This block slides up and down by 160 mm and carries a spindle with its motor.

Datum: spindle axis and the block's underside; x right, y back.

- Two fixed Ø10 rods at x = ±40, for flanged bronze bushes Ø14 × 12.
- A tube is pressed in from below, with a Ø13.5 seat 13.5 long. It travels with the block and does not turn.
- Above it come a 608 bearing (22 × 7), a coupling Ø18 × 24 with two set screws at 6.5 and 18 from its lower end, and a motor with pilot Ø38.1 × 1.6, a shaft 17 long and four M4 screws at ±23.57.
- The lift acts on an M5 screw in the left side at y = 15, 25 above the underside, its roller about 60 left of the axis, with up to 120 N.

A lever sweeps past 52 to the left. There is 36 free in front and 38 behind. Before the motor goes on, an anvil of up to Ø25 must reach the spindle's top. The moving mass should stay low. 200 a year.

Rods, tube, bearing and motor must share parallel axes. I mill all upright seats in one set-up, from a block of 6061 aluminium 102 × 58 × 50, anodised afterwards. The metal keeps the moving mass down.

The 50 height puts the bush centres of each rod 38 apart. The lift pulls about 62 off the axis. With friction of 0.15, 2 × 0.15 × 62 / 38 = 0.49, so the block slides and does not jam.

From below, the bore steps up: Ø13.5 for the tube, Ø22 from 14 up for the bearing, then a Ø26 well from 21 up. The well takes the coupling, and the anvil before it. A recess Ø38.2 × 2.5 centres the motor.

Two Ø6 ports in front, at heights 27.5 and 39, let a key reach the coupling's screws. The left face stands at 51, which leaves 1 to the lever. The front corners are chamfered by 18.

The model, in OpenSCAD:

```openscad
// Carriage. Holds quill, upper bearing and spindle motor, and slides on the two rods

$fn = 96;
eps = 0.01;

function four(x, y) = [for (i = [-1, 1], j = [-1, 1]) [i * x, j * y]];

PITCH = [[3, 0.5], [4, 0.7], [5, 0.8], [6, 1.0]];
SEAT = 0.01;
REACH = 130;
SHAFT_SHOULDER = 5.5;
RODS = [for (x = [-40, 40]) [x, -REACH]];
WALL_X = -36;
PIVOT_Y = 105;
LEVER_REACH = 220;
CRANK_T = 9.53;
CRANK_X = WALL_X - SHAFT_SHOULDER - CRANK_T;  // outer face of the crank, and left end of the carriage
BUSH_D = 14;
CARRIAGE_D = 58;
CARRIAGE_H = 50;
MOTOR_PILOT = 38.1;
MOTOR_SCREWS = four(23.57, 23.57);
QUILL_SEAT = 13.5;
TOP_BEARING = [8, 22, 7];  // bore, outside diameter, width
TOP_BEARING_Z = 14;
COUPLING_SETS = [6.5, 18];

CARRIAGE_ROLLER_Y = PIVOT_Y - LEVER_REACH + REACH;
CARRIAGE_PORTS = [for (z = COUPLING_SETS) TOP_BEARING_Z + TOP_BEARING[2] + z];
CARRIAGE_WELL = 26;
CARRIAGE_PORT = 6;
PILOT_SEAT = [MOTOR_PILOT + 0.1, 2.5];  // diameter, depth
MOTOR_TAP = 9;
ROLLER_TAP = 11;
CORNER_CHAMFER = 18;
CORNER_R = 3;

function tap_drill_depth(d, depth) = depth + 3 * lookup(d, PITCH);

// Blind tapped hole that goes down from z = 0, with the tap drill's point.
module tapped(d, depth) {
    core = (d - lookup(d, PITCH)) / 2;
    deep = tap_drill_depth(d, depth);
    rotate_extrude()
        polygon([
            [0, eps], [d / 2, eps], [d / 2, -depth], [core, -depth],
            [core, -deep], [0, -deep - 0.6 * core]
        ]);
}

// Bore from z0 up through the top of the carriage.
module bore(d, z0) {
    translate([0, 0, z0])
        cylinder(d = d, h = CARRIAGE_H - z0 + eps);
}

module outline() {
    x = -CRANK_X;
    y = CARRIAGE_D / 2;
    offset(r = CORNER_R)
        offset(delta = -CORNER_R)
            polygon([
                [-x + CORNER_CHAMFER, -y], [x - CORNER_CHAMFER, -y],
                [x, -y + CORNER_CHAMFER], [x, y],
                [-x, y], [-x, -y + CORNER_CHAMFER]
            ]);
}

module carriage() {
    difference() {
        linear_extrude(height = CARRIAGE_H)
            outline();

        bore(QUILL_SEAT, -eps);
        bore(TOP_BEARING[1] - SEAT, TOP_BEARING_Z);
        bore(CARRIAGE_WELL, TOP_BEARING_Z + TOP_BEARING[2]);
        bore(PILOT_SEAT[0], CARRIAGE_H - PILOT_SEAT[1]);

        for (rod = RODS)
            translate([rod[0], 0, 0])
                bore(BUSH_D, -eps);

        for (at = MOTOR_SCREWS)
            translate([at[0], at[1], CARRIAGE_H])
                tapped(4, MOTOR_TAP);

        translate([CRANK_X, CARRIAGE_ROLLER_Y, CARRIAGE_H / 2])
            rotate([0, -90, 0])
                tapped(5, ROLLER_TAP);

        // for the coupling's key
        for (z = CARRIAGE_PORTS)
            translate([0, 0, z])
                rotate([90, 0, 0])
                    cylinder(d = CARRIAGE_PORT, h = CARRIAGE_D / 2 + eps);
    }
}

carriage();
```
